A drone has two equal bays under its deck, and each needs a carrier that drops out through the belly with its load. One holds two battery packs side by side, each 262 × 90 × 190 mm high and 10.5 kg, tied by a 25 mm strap. The other holds 30 kg of cargo on two rails.

Measure from the bay's centre and the deck's underside. The deck opening is 272 × 192 mm, with M5 nuts at ±90 mm along and ±110 mm across. The rails lie at ±60 mm across, with M5 screws at ±75 mm and M6 hanging points at ±100 mm along. The roof is about 158 mm up at the packs' outer corners. The belly's flanks slope in from 123 mm at the deck to 95 mm at 50 mm down. Cross members leave 280 mm of length. Landing brings 2.5 g. One carrier must suit both bays; 80 a year.

The packs' height sets the floor. A 190 mm pack under a 158 mm roof must stand at least 32 mm below the deck, and the sloping belly stops a wide tray at about 50 mm. I put the underside of the floor at 45 mm.

The tray is one sheet of 1.9 mm 5052, laser cut and bent four times with a 2 mm inside radius, which this alloy takes. It is open at both ends, 272 mm long and 190 mm wide. Its lips reach out to 119 mm and screw up under the deck, so undoing four M5 screws lowers tray and load together.

Thirty kilograms at 2.5 g is 736 N. Spread over the floor it gives 17 N m on a 164 mm³ section, about 105 MPa.

A 32 mm notch at the foot of each side lets the strap pass round the floor's edge. Both sets of holes are in every tray, so the two bays share one part.

CAD program (build123d, mm):

```python
"""Bay tray. Carries the batteries or the cargo, and drops out through the hatch with its load."""

from build123d import *

SIDES = (1, -1)  # starboard, port
CLEAR = {3: 3.4, 4: 4.5, 5: 5.5, 6: 6.6, 8: 9, 12: 12.2}  # clearance hole for each screw size
BELLY_T = 1.9
BELLY_R = 2
TRAY_L, TRAY_Y, TRAY_DEPTH, TRAY_LIP, TRAY_SCREW = 272, 95, 45, 119, (90, 110)
RAIL_Y = 60
RAIL_PITCH = 50
STRAP_W = 25
FOOT = (Align.CENTER, Align.CENTER, Align.MIN)


def bent_section(points, thickness, radius):
    """A bent sheet's section, from its centre line."""
    with BuildSketch() as sheet:
        with BuildLine():
            FilletPolyline(*points, radius=radius + thickness / 2)
        trace(line_width=thickness)
    return sheet.sketch


RAIL_SCREW_XS, HARD_POINT_XS = (RAIL_PITCH * 1.5, -RAIL_PITCH * 1.5), (2 * RAIL_PITCH, -2 * RAIL_PITCH)


def tray_cutouts(stretch=0.0):
    with BuildSketch() as cut:
        with Locations([(a * TRAY_SCREW[0], b * (TRAY_SCREW[1] + stretch)) for a in SIDES for b in SIDES]):
            Circle(CLEAR[5] / 2)
        with Locations([(x, side * RAIL_Y) for x in RAIL_SCREW_XS for side in SIDES]):
            Circle(CLEAR[5] / 2)
        with Locations([(x, side * RAIL_Y) for x in HARD_POINT_XS for side in SIDES]):
            Circle(CLEAR[6] / 2)
    return cut.sketch


TRAY_WINDOW = (STRAP_W + 7, 24, -31)  # the strap passes the floor's edge here: length, width of the cut centred on the tray's side, top

t = BELLY_T / 2
half = [(TRAY_LIP, -t), (TRAY_Y - t, -t), (TRAY_Y - t, t - TRAY_DEPTH)]
with BuildPart() as tray:
    extrude(Plane.YZ * bent_section(half + [(-y, z) for y, z in half[::-1]], BELLY_T, BELLY_R), TRAY_L / 2, both=True)
    extrude(tray_cutouts(), TRAY_DEPTH + 1, both=True, mode=Mode.SUBTRACT)
    with Locations([(0, side * TRAY_Y, -TRAY_DEPTH - 1) for side in SIDES]):
        Box(TRAY_WINDOW[0], TRAY_WINDOW[1], TRAY_DEPTH + 1 + TRAY_WINDOW[2], align=FOOT, mode=Mode.SUBTRACT)

result = tray.part
```
